- Closes an unused inlet on a vacuum manifold, and must be easy to spot.
- Mates with a PP Luer socket: 4.29 mm at the mouth (datum), 6 % taper, 7.6 mm deep. The socket's hub is 6.2 mm across, with two lugs reaching 7.78 mm at the mouth.
- Has to seal at up to 68 kPa of vacuum and stay in when the lid is handled.
- Comes out by fingernail with 10 to 30 N, many times over.
- Neighbouring inlets are 29.5 mm away.
- Solvent vapour and splashes, 15 to 40 °C.
- Quantity: 12,000 a year.

Friction in the taper can do both jobs, sealing and holding, so the plug needs no thread or latch. HDPE is softer than the PP socket and takes the wear; yellow makes it visible. Moulding suits the number, with the parting line under the flange, off the sealing cone.

The cone has the socket's 6 % taper and sits 4 mm deep in it, 0.045 mm larger in diameter than the socket. A core of 2.2 to 2.4 mm, open below, leaves a wall of about 1 mm that can yield and that moulds evenly. The pull is estimated at 15 N, to be tested. Vacuum adds only 0.068 x π/4 x 4.29² = 1 N, and inwards.

The flange is 8.4 mm across, just wider than the lugs, and 1.2 mm thick. It stands 1.5 mm above the mouth, which leaves a gap for a fingernail.

The model, in FreeCAD:

```python
"""Port plug. z = 0 lies in the mouth of the fitting."""

import FreeCAD as App
import Part
from FreeCAD import Vector

BREAK = 0.5  # radius round the flange's top edge
LUER_TAPER = 0.06
LUER_MOUTH = 4.29
PLUG_D, PLUG_T, PLUG_L, PLUG_IN = 8.4, 1.2, 5.5, 4
PLUG_PRESS, PLUG_CORE = 0.045, 2.2


def turned(*outline):
    """The round body of an outline of (diameter, z)."""
    points = [Vector(d / 2, 0, z) for d, z in outline]
    profile = Part.Face(Part.makePolygon(points + points[:1]))
    return profile.revolve(Vector(0, 0, 0), Vector(0, 0, 1), 360)


top = PLUG_L - PLUG_IN
tip, root = (LUER_MOUTH + PLUG_PRESS + LUER_TAPER * z for z in (-PLUG_IN, top))
plug = turned((0, top), (PLUG_CORE, top), (PLUG_CORE + 0.2, -PLUG_IN), (tip, -PLUG_IN), (root, top), (PLUG_D, top), (PLUG_D, top + PLUG_T), (0, top + PLUG_T))
rim = [e for e in plug.Edges if e.BoundBox.ZMin > top + PLUG_T - 0.01 and isinstance(e.Curve, Part.Circle)]
plug = plug.makeFillet(BREAK, rim)

result = plug
Part.show(result)
```
